- Frames and guards the lens of a small indoor camera that may fall on its face.
- Datum: back of the front panel, z = 0, measured forward along the lens axis.
- Panel: slightly domed in front, with a 12.5 mm hole at the middle; 2.12 mm thick at the hole's edge. It is fixed before this part goes in, and the part must not come out forwards.
- Lens: 9 mm across; its glass reaches z = 1.9. It sees 118 degrees.
- Behind: a foam seal, 14.8 mm across, presses forward from z = -1.
- The way in from behind is 16 mm across.
- Yearly need: 60,000.

The ring has to stand ahead of the glass, yet stay put without glue in view. I mould it in black ABS with a 15 mm flange, 1 mm thick. It goes in from behind. The flange stops on the panel's back and the foam keeps it there.

The visible part is 12.4 mm across and fills the panel's hole with 0.05 mm all round. The 9.4 mm bore leaves 0.2 mm round the lens, so a knock on the ring doesn't go straight into it.

The front edge stands at z = 2.3: 0.4 mm beyond the glass and 0.18 mm beyond the panel at the hole's edge. Inside, a bevel opens the bore to 11.2 mm at its mouth, for the wide view. The gate sits on the flange's edge, where the panel hides it.

The model, in CadQuery:

```python
"""Lens ring."""

import cadquery as cq

PANEL_BACK = 46.1
PANEL_FRONT = 48.3
RING_D, RING_BORE, RING_FLANGE_D = 12.4, 9.4, 15

high, bore = PANEL_FRONT - PANEL_BACK + 0.1, RING_BORE / 2
ring = (
    cq.Workplane("XZ")
    .polyline([
        (bore, -1),
        (RING_FLANGE_D / 2, -1),
        (RING_FLANGE_D / 2, 0),
        (RING_D / 2, 0),
        (RING_D / 2, high - 0.2),
        (RING_D / 2 - 0.2, high),
        (bore + 0.9, high),
        (bore, high - 0.7),
    ])
    .close()
    .revolve(360, (0, 0), (0, 1))
)

result = ring
```
